- The main length of a palletizing robot's forearm, from the elbow to a bolted-on nose that holds the wrist.
- Datum: elbow axis and the arm's middle plane.
- Elbow reducer, from the right: body 353, flange 395, 24 M12 on a 374 mm circle, seated 33 mm right of the middle. It needs a closed grease space.
- The elbow's cheeks stand 232 mm apart.
- Left: a crank disc, 260 across, bears 114 mm from the middle. A gas strut pushes on it with 28 to 37 kN, 95 mm below the axis.
- Also left: the upper rod, which keeps the wrist level, swings between 80 and 112 mm from the middle.
- Above: a stop pin with a 70 mm shank, 260 mm from the axis, takes blows of 133 kN.
- Nose: joint face at 1,300 mm, 4 kN m. Wrist pivot at 1,550 mm, 5.5 kN at rest.
- Two motor leads run inside; a 48 mm hose runs on top.
- Castings are not heat-treated. 300 a year.

Without heat treatment, ductile iron is the safe metal for the reducer's threads and the stop pin's blows. Its weight is kept down by a cored shell with walls of 7 mm.

The shell tapers from the hub toward the wrist. At 700 mm it is 222 high and 166 wide. At rest the moment there is 5.5 × 0.85 = 4.7 kN m, and even counted as an ellipse the section has about 200,000 mm³, so it sees 24 MPa. In use the joint's 4 kN m, 0.25 m from the wrist pivot, means 16 kN there. That makes 16 × 0.85 = 13.6 kN m and 68 MPa at this section, against a yield of about 250 MPa.

A wall closes the hub behind the reducer to hold its grease, and a nipple leads in. A thick pad carries the crank disc on eight M10 and two dowels. The stop pin has a lug of its own, with a slot that keeps the pin's square head from turning.

At the nose, four M16 lie in two rows 154 mm apart. The joint's 4 kN m pulls with 26 kN on a row. The lower pair stands in side lugs, clear of the nose, where a straight driver reaches it. Side openings give access to the leads.

CAD program (FreeCAD, mm):

```python
"""Forearm root."""

import math
import FreeCAD as App
import Part
from FreeCAD import Vector

STOCK = 3  # on cast faces that are machined
DRAFT = 2
LEAD_IN = 1
PITCH = {3: 0.5, 4: 0.7, 5: 0.8, 6: 1, 8: 1.25, 10: 1.5, 12: 1.75, 16: 2, 20: 2.5, 24: 3}
TAP_DRILL = {3: 2.5, 4: 3.3, 5: 4.2, 6: 5, 8: 6.8, 10: 8.5, 12: 10.2, 16: 14, 20: 17.5, 24: 21}
HEAD_D = {3: 5.5, 4: 7, 5: 8.5, 6: 10, 8: 13, 10: 16, 12: 18, 16: 24, 20: 30}
DOWEL_D = 16
TOOL_DOWEL_D, TOOL_DOWEL_DEPTH = 10, 10.5
GAUGE_D = 10  # each axis is zeroed by a gauge pin in two reamed holes, one on each side of the joint
TOOLING_D = 6.8  # through holes by which castings are screwed to the machine's table

REDUCER_BODY_D, REDUCER_FLANGE_D, REDUCER_FLANGE_TO = 353, 395, 80
REDUCER_CASE_BOLTS = (374, 24, 7.5)  # circle, count, first angle
ELBOW_THROW = 95
CRANK_SEAT_Y = 114
CRANK_BEARING = (260, 320, 28)
ELBOW_STOP_R = 260
ELBOW_STOP_ANGLE = 90
STOP_HEAD = 80
STOP_SHANK_D = 70
STOP_SHANK_L = 120
ELBOW_OUTPUT_Y = -113
FOREARM_JOINT = 1300  # the collar at which the short nose, with the wrist's pivot, is flanged on

CENTRE = [(0, 0)]
X, Y, Z = Vector(1, 0, 0), Vector(0, 1, 0), Vector(0, 0, 1)


def plane(origin, x_dir, z_dir):
    return App.Placement(origin, App.Rotation(x_dir, z_dir.cross(x_dir), z_dir, "ZXY"))


def top(z, x=0, y=0):
    return plane(Vector(x, y, z), X, Z)


def right(y, x=0, z=0):
    return plane(Vector(x, y, z), X, Vector(0, -1, 0))


def left(y, x=0, z=0):
    return plane(Vector(x, y, z), X, Y)


def front(x, y=0, z=0):
    return plane(Vector(x, y, z), Y, X)


def sides(y, x=0, z=0):
    return right(-y, x, z), left(y, x, z)


def polar(r, angle):
    return r * math.cos(math.radians(angle)), r * math.sin(math.radians(angle))


def ring(d, count, first=0):
    return [polar(d / 2, first + 360 * k / count) for k in range(count)]


def polygon(points):
    """A wire from corners (u, v), or (u, v, radius) where they are rounded."""
    edges, ends = [], []
    for before, corner, after in zip([points[-1], *points], points, [*points[1:], points[0]]):
        here = Vector(*corner[:2])
        a = (Vector(*before[:2]) - here).normalize()
        b = (Vector(*after[:2]) - here).normalize()
        radius, half = corner[2] if len(corner) > 2 else 0, a.getAngle(b) / 2
        reach = radius / math.tan(half)
        middle = here + (a + b).normalize() * (radius / math.sin(half) - radius) if radius else None
        ends.append((here + a * reach, middle, here + b * reach))
    for (start, middle, end), following in zip(ends, [*ends[1:], ends[0]]):
        if middle is not None:
            edges.append(Part.Arc(start, middle, end).toShape())
        if (following[0] - end).Length > 1e-6:
            edges.append(Part.LineSegment(end, following[0]).toShape())
    return Part.Wire(edges)


def belt(circles, inset=0):
    """The outline that runs anticlockwise round circles (u, v, r) like a belt."""
    circles, spans, edges = [(Vector(u, v), r - inset) for u, v, r in circles], [], []
    for (a, ra), (b, rb) in zip(circles, [*circles[1:], circles[0]]):
        spans.append(math.degrees(math.atan2((b - a).y, (b - a).x) - math.acos((ra - rb) / (b - a).Length)))
    for k, (centre, r) in enumerate(circles):
        come, go, (after, r_after) = spans[k - 1], spans[k], circles[(k + 1) % len(circles)]
        sweep = (go - come) % 360
        edges.append(Part.Arc(*[centre + Vector(*polar(r, come + sweep * t)) for t in (0, 0.5, 1)]).toShape())
        edges.append(Part.LineSegment(centre + Vector(*polar(r, go)), after + Vector(*polar(r_after, go))).toShape())
    return Part.Wire(edges)


def oblong(w, h, r, at=(0, 0)):
    """The corner circles of a rounded rectangle, or the end circles of a slot."""
    u, v = w / 2 - r, h / 2 - r
    points = [(u, v), (-u, v), (-u, -v), (u, -v)] if v > 0 else [(-u, 0), (u, 0)]
    return [(at[0] + a, at[1] + b, r) for a, b in points]


def turned(profile, face):
    """Revolves a profile (r, z) about a face's normal."""
    half = Part.Face(polygon(profile)).rotated(Vector(0, 0, 0), X, 90)
    return half.revolve(Vector(0, 0, 0), Z, 360).transformed(face.toMatrix())


def prism(circles, face, amount):
    """Extrudes the belt round circles from a face."""
    return Part.Face(belt(circles)).extrude(Vector(0, 0, amount)).transformed(face.toMatrix())


def drafted(circles, y0, y1):
    """The belt round circles (x, z, r), drafted from y0 to y1."""
    inset = abs(y1 - y0) * math.tan(math.radians(DRAFT))
    wires = [belt(circles).transformed(right(y0).toMatrix()), belt(circles, inset).transformed(right(y1).toMatrix())]
    return Part.makeLoft(wires, True, True)


def slab(circles, y0, y1, edge):
    """A cast plate of a side outline (x, z), drafted from y0 to y1, where its edge is rounded."""
    plate = drafted(circles, y0, y1)
    return plate.makeFillet(edge, [e for e in plate.Edges if all(abs(v.Y - y1) < 1e-4 for v in e.Vertexes)])


def holes(face, points, steps, drill_d=0):
    """Like holes (d, depth) in one face, whose normal points out of the metal. Blind ones end in a drill's tip."""
    profile, level = [(0, 0)], 0
    for d, depth in steps:
        profile += [(d / 2, level), (d / 2, -depth)]
        level = -depth
    if 0 < drill_d < steps[-1][0]:
        profile.append((drill_d / 2, level))
    profile.append((0, level - 0.3 * drill_d))
    return Part.makeCompound([turned(profile, face * App.Placement(Vector(u, v, 0), App.Rotation())) for u, v in points])


def tapped(face, points, m, depth, through=False):
    if through:
        return holes(face, points, [(m, depth)])
    return holes(face, points, [(m, depth), (TAP_DRILL[m], depth + 3 * PITCH[m])], TAP_DRILL[m])


def dowelled(face, points, d, depth):
    return holes(face, points, [(d, depth)], d - 0.5)


def tooling(y, depth, *places):
    return [holes(face, CENTRE, [(TOOLING_D, depth)]) for x, z in places for face in sides(y, x, z)]


def seat(face, steps):
    """Bores (d, depth) on one axis. A depth of 0 faces the cast stock off."""
    profile, level = [(0, STOCK + 1)], STOCK + 1
    for d, depth in steps:
        mouth = min(level, 0)
        if depth + mouth > 2 * LEAD_IN:
            profile.append((d / 2 + LEAD_IN, level))
            if mouth < level:
                profile.append((d / 2 + LEAD_IN, mouth))
            profile.append((d / 2, mouth - LEAD_IN))
        else:
            profile.append((d / 2, level))
        profile.append((d / 2, -depth))
        level = -depth
    return turned([*profile, (0, level)], face)


def flat(face, length, width, height=STOCK + 1, corner=10):
    """The floor of a milled pocket, or a milled face, with all that stands on it up to height."""
    return prism(oblong(length, width, corner), face, height)


def spline(points, start, end):
    """The poles of a cubic spline through points at parameters 0, 1, 2..., with the given end tangents."""
    last = len(points) - 1
    slopes = [start] + [Vector(0, 0, 0)] * (last - 1) + [end]
    for _ in range(40):
        for k in range(1, last):
            slopes[k] = ((points[k + 1] - points[k - 1]) * 3 - slopes[k - 1] - slopes[k + 1]) * 0.25
    inner = [points[k] * 2 - points[k + 1] + slopes[k] * (2 / 3) + slopes[k + 1] * (1 / 3) for k in range(1, last)]
    return [points[0], points[0] + start * (1 / 3), *inner, points[-1] - end * (1 / 3), points[-1]]


def section(x, y0, y1, z0, z1, n, slope):
    """The outline across X at x: y0 to y1 wide at height 0, z0 to z1 high. n: 2 an ellipse, 6 nearly square. Both halves lean in from height 0 by slope, the draft."""
    y, half, edges = (y0 + y1) / 2, (y1 - y0) / 2, []
    for high in (z1, z0):
        lean = min(slope * abs(high), 0.6 * half)
        turns = [k * math.pi / 400 for k in range(401)]
        rise = [abs(math.sin(t)) ** (2 / n) if 0 < k < 400 else 0 for k, t in enumerate(turns)]
        fine = [(y + (half - lean * r) * math.copysign(abs(math.cos(t)) ** (2 / n), math.cos(t)), high * r) for t, r in zip(turns, rise)]
        run = [0]
        for a, b in zip(fine, fine[1:]):
            run.append(run[-1] + math.dist(a, b))
        points, i = [Vector(x, *fine[0])], 0
        for k in range(1, 12):
            s = run[-1] * k / 12
            while run[i + 1] <= s:
                i += 1
            t = (s - run[i]) / (run[i + 1] - run[i])
            points.append(Vector(x, *[a + (b - a) * t for a, b in zip(fine[i], fine[i + 1])]))
        points.append(Vector(x, *fine[-1]))
        start, end = [Vector(0, -lean, way * high).normalize() * (run[-1] / 12) for way in (1, -1)]
        poles = spline(points, start, end)
        curve = Part.BSplineCurve()
        curve.buildFromPolesMultsKnots(poles if high > 0 else poles[::-1], [4] + [1] * 11 + [4], [float(k) for k in range(13)], False, 3)
        edges.append(curve.toShape())
    return Part.Wire(edges)


def even(rows):
    """Rows at even steps, on curves that pass through the given ones and never overshoot them."""
    steps = [math.hypot(b[0] - a[0], max(abs(v - u) for u, v in zip(a[1:5], b[1:5]))) for a, b in zip(rows, rows[1:])]
    rates = [[(v - u) / h for u, v in zip(a, b)] for a, b, h in zip(rows, rows[1:], steps)]
    slopes = [rates[0], *([2 * p * q / (p + q) if p * q > 0 else 0 for p, q in zip(a, b)] for a, b in zip(rates, rates[1:])), rates[-1]]
    out, count = [], min(max(round(sum(steps) / 25), 16), 30)
    for i in range(count):
        s, k = i * sum(steps) / (count - 1), 0
        while k < len(steps) - 1 and s > steps[k]:
            s, k = s - steps[k], k + 1
        t, h = s / steps[k], steps[k]
        out.append([(1 + 2 * t) * (1 - t) ** 2 * a + t * (1 - t) ** 2 * h * p + t * t * (3 - 2 * t) * b + t * t * (t - 1) * h * q for a, b, p, q in zip(rows[k], rows[k + 1], slopes[k], slopes[k + 1])])
    return out


def limb(rows, at):
    """A smooth solid along X of the plane "at", through rows (x, y0, y1, z0, z1, n), drafted from that plane."""
    rows = even(rows)
    near = [(rows[max(k - 1, 0)], rows[min(k + 1, len(rows) - 1)]) for k in range(len(rows))]
    steep = [min(math.hypot(1, max(abs(b[1] - a[1]), abs(b[2] - a[2])) / (b[0] - a[0])), 4) for a, b in near]
    wires = [section(*row, math.tan(math.radians(DRAFT)) * s).transformed(at.toMatrix()) for row, s in zip(rows, steep)]
    return Part.makeLoft(wires, True, False, False, 8)


LEVEL = right(0)  # rows: x, lower z, upper z, and how far left and right, fullness
ELBOW_GAUGE = (60, -168)
FOREARM_HUB_R, FOREARM_RIGHT, FOREARM_LEFT, FOREARM_MID_Y, FOREARM_WALL = 212, -104, 74, -10, 7
ELBOW_FLANGE_Y = ELBOW_OUTPUT_Y + REDUCER_FLANGE_TO
COLLAR = (-60, 162, -74, 96, 3.2)
COLLAR_T = 28
FOREARM_ROOT_ROWS = [
    (20, -196, 200, -68, 96, 5), (160, -160, 182, -72, 98, 5), (300, -125, 168, -73, 98, 4.5), (460, -100, 160, -73, 97, 4), (700, -70, 152, -73, 93, 3.2), (900, -58, 142, -73, 90, 2.6),
    (1120, -48, 132, -73, 86, 2.4), (1205, -48, 135, -73, 87, 2.4), (1275, -58, 158, -74, 95, 3.1), (FOREARM_JOINT + STOCK, *COLLAR),
]
FOREARM_ROOT_ROOM = [(x, low + FOREARM_WALL, high - FOREARM_WALL, far + FOREARM_WALL, near - FOREARM_WALL, n) for x, low, high, far, near, n in FOREARM_ROOT_ROWS[1:-2]] + [(FOREARM_JOINT - COLLAR_T, -42, 146, -63, 80, 3)]
UPPER_BOLT, LOWER_BOLT, COLLAR_LUG = (36, 126), (76, -28), (52, 98)
FOREARM_BOLTS, FOREARM_DOWELS = [(way * y, z) for y, z in (UPPER_BOLT, LOWER_BOLT) for way in (-1, 1)], [(0, -32), (0, 132)]
FOREARM_PASSAGE_Z, FOREARM_PASSAGE_D = 26, 76
FOREARM_GATE = left(76, 555, 36)  # a faced pad on the far side, through which the thin walls are filled
CRANK_SEAT, ELBOW_STOP = left(CRANK_SEAT_Y), polar(ELBOW_STOP_R, ELBOW_STOP_ANGLE)
CRANK_PAD = [(-105, -20, 40), (-55, -95, 40), (55, -95, 40), (105, -20, 40)]  # it carries the crank disc, clear of the upper rod's swing
CRANK_BOLTS, CRANK_DOWELS = ([(way * u, v) for way in (-1, 1) for u, v in half] for half in ([(36, 6), (108, 12), (90, 62), (52, 98)], [(70, 22)]))
CRANK_DOWEL_DEPTH = 28
GAUGE_BOSS_Y = 110
STOP_HEAD_Y = FOREARM_RIGHT + 3  # a slot so deep keeps the head square to the buffers
ELBOW_STOP_LUG = [(-55, 160, 40), (55, 160, 40), (*ELBOW_STOP, 65)]
FITTING_PADS, FITTING_BOLTS = [right(-107, 380, z) for z in (-20, 75)], [(-27, 8), (0, -16), (27, 8)]  # three-cornered pads for the user's fittings
FOREARM_SLOT, FOREARM_SLOT_SIZE = (776, 36), (190, 46, 23)  # a long slot in each side
FOREARM_INLET = top(127, 350, FOREARM_MID_Y)
INLET_SIZE = (70, 40, 20)
HOSE_PADS = [top(168, 500, FOREARM_MID_Y), top(142, 1160, FOREARM_MID_Y)]
HOSE_BOLTS = [(0, -36), (0, 36)]
GREASE_X, GREASE_Z = polar(1, 125)
GREASE_WAY = Vector(GREASE_X, 0, GREASE_Z)  # grease goes in here over the spur gears, through the reducer, and out under the motor
FOREARM_GREASE = plane(GREASE_WAY * (FOREARM_HUB_R + 0.6) + Y * 33, Y, GREASE_WAY)


def collar_lugs(x0, x1):
    outline = oblong(x1 - x0, COLLAR_LUG[0], 8, ((x0 + x1) / 2, LOWER_BOLT[1]))
    return [slab(outline, 0, way * COLLAR_LUG[1], 3) for way in (-1, 1)]


def stop_bore():
    """The bore for the stop's shank, with a lead-in at both ends."""
    r, over = STOP_SHANK_D / 2, STOCK + 1
    wide = r + LEAD_IN
    profile = [
        (0, over), (wide, over), (wide, 0), (r, -LEAD_IN),
        (r, LEAD_IN - STOP_SHANK_L), (wide, -STOP_SHANK_L), (wide, -STOP_SHANK_L - over), (0, -STOP_SHANK_L - over),
    ]
    return turned(profile, right(STOP_HEAD_Y, *ELBOW_STOP))


def forearm_root_skin():
    hub = turned([(0, FOREARM_RIGHT), (FOREARM_HUB_R - 1, FOREARM_RIGHT, 4), (FOREARM_HUB_R + 2, -4), (FOREARM_HUB_R - 1, FOREARM_LEFT + 1, 36), (0, FOREARM_LEFT + 1)], left(0))
    for y in (FOREARM_RIGHT, STOP_HEAD_Y + STOP_SHANK_L):
        hub = hub.fuse(slab(ELBOW_STOP_LUG, 0, y, 4))
    hub = hub.removeSplitter()

    boss_from = FOREARM_LEFT - 10
    boss_r = 16 - (GAUGE_BOSS_Y - boss_from) * math.tan(math.radians(DRAFT))
    ingate = CRANK_SEAT_Y + STOCK - FOREARM_GATE.Base.y
    skin = limb(FOREARM_ROOT_ROWS, LEVEL)
    for shape in [
        hub,
        *(prism(oblong(44, 96, 12), face, -40) for face in HOSE_PADS),
        *collar_lugs(FOREARM_JOINT - COLLAR_T - 2, FOREARM_JOINT + 15),
        slab(CRANK_PAD, FOREARM_LEFT - 10, CRANK_SEAT_Y + STOCK, 6),
        turned([(0, boss_from), (16, boss_from), (boss_r, GAUGE_BOSS_Y, 3), (0, GAUGE_BOSS_Y)], left(0, *ELBOW_GAUGE)),
        turned([(0, -10), (23, -10), (21, ingate), (0, ingate)], FOREARM_GATE),
        *(slab([(face.Base.x + u, face.Base.z + v, 17) for u, v in FITTING_BOLTS], -88, face.Base.y, 3) for face in FITTING_PADS),
    ]:
        skin = skin.fuse(shape)
    return skin


def forearm_root_room():
    hub = Part.makeCylinder(FOREARM_HUB_R, 240, Vector(0, -120, 0), Y)
    gear_r, wall_r, floor = REDUCER_BODY_D / 2 + 0.5, FOREARM_HUB_R - 13, FOREARM_LEFT - 11
    return [
        limb(FOREARM_ROOT_ROOM, LEVEL).cut(hub),  # the hub's wall stays
        Part.makeCylinder(FOREARM_PASSAGE_D / 2, COLLAR_T + 12, Vector(FOREARM_JOINT - COLLAR_T - 2, 0, FOREARM_PASSAGE_Z), X),
        prism(oblong(150, 80, 40), left(30, 410, 26), 50),  # window
        prism(oblong(*INLET_SIZE), FOREARM_INLET, 46),
        *(drafted(oblong(*FOREARM_SLOT_SIZE, FOREARM_SLOT), 0, y) for y in (-105, 105)),
        turned([(0, ELBOW_FLANGE_Y + 20), (gear_r - 12, ELBOW_FLANGE_Y + 20), (gear_r, ELBOW_FLANGE_Y + 32), (wall_r, ELBOW_FLANGE_Y + 44, 10), (wall_r, floor, 26), (0, floor)], left(0)),  # the reducer's grease room
    ]


FOREARM_ROOT_CUTS = [
    tapped(FOREARM_GREASE, CENTRE, 8, 15, through=True),
    seat(right(FOREARM_RIGHT), [(REDUCER_FLANGE_D + 5, ELBOW_FLANGE_Y - FOREARM_RIGHT), (REDUCER_BODY_D, ELBOW_FLANGE_Y + 32 - FOREARM_RIGHT)]),
    tapped(right(ELBOW_FLANGE_Y), ring(*REDUCER_CASE_BOLTS), 12, 23),
    Part.makeBox(24, 200, 250, Vector(FOREARM_JOINT, -100, (COLLAR[0] + COLLAR[1]) / 2 - 125)),  # the face of the collar's joint
    tapped(front(FOREARM_JOINT), FOREARM_BOLTS, 16, COLLAR_T + 10),
    dowelled(front(FOREARM_JOINT), FOREARM_DOWELS, TOOL_DOWEL_D, TOOL_DOWEL_DEPTH),
    *(tapped(face, HOSE_BOLTS, 6, 36, through=True) for face in HOSE_PADS),
    seat(CRANK_SEAT, [(CRANK_BEARING[1], 0)]),
    flat(FOREARM_GATE, 54, 54, CRANK_SEAT_Y + STOCK + 1 - FOREARM_GATE.Base.y),
    seat(left(CRANK_SEAT_Y, 0, -ELBOW_THROW), [(HEAD_D[20] + 6, 22)]),  # for the head of the crank pin's screw
    tapped(CRANK_SEAT, CRANK_BOLTS, 10, 22),
    dowelled(CRANK_SEAT, CRANK_DOWELS, DOWEL_D, CRANK_DOWEL_DEPTH),
    flat(right(STOP_HEAD_Y, *ELBOW_STOP), STOP_HEAD + 0.3, STOP_HEAD + 24),
    stop_bore(),
    dowelled(left(GAUGE_BOSS_Y, *ELBOW_GAUGE), CENTRE, GAUGE_D, 18),
    *(tapped(face, FITTING_BOLTS, 8, 24, through=True) for face in FITTING_PADS),
    *tooling(102, 55, (270, -50), (270, 90), (600, -5), (600, 80), (1150, 22), (1150, 62)),
]

root = forearm_root_skin()
for tool in forearm_root_room() + FOREARM_ROOT_CUTS:
    root = root.cut(tool)

result = root
Part.show(result)
```
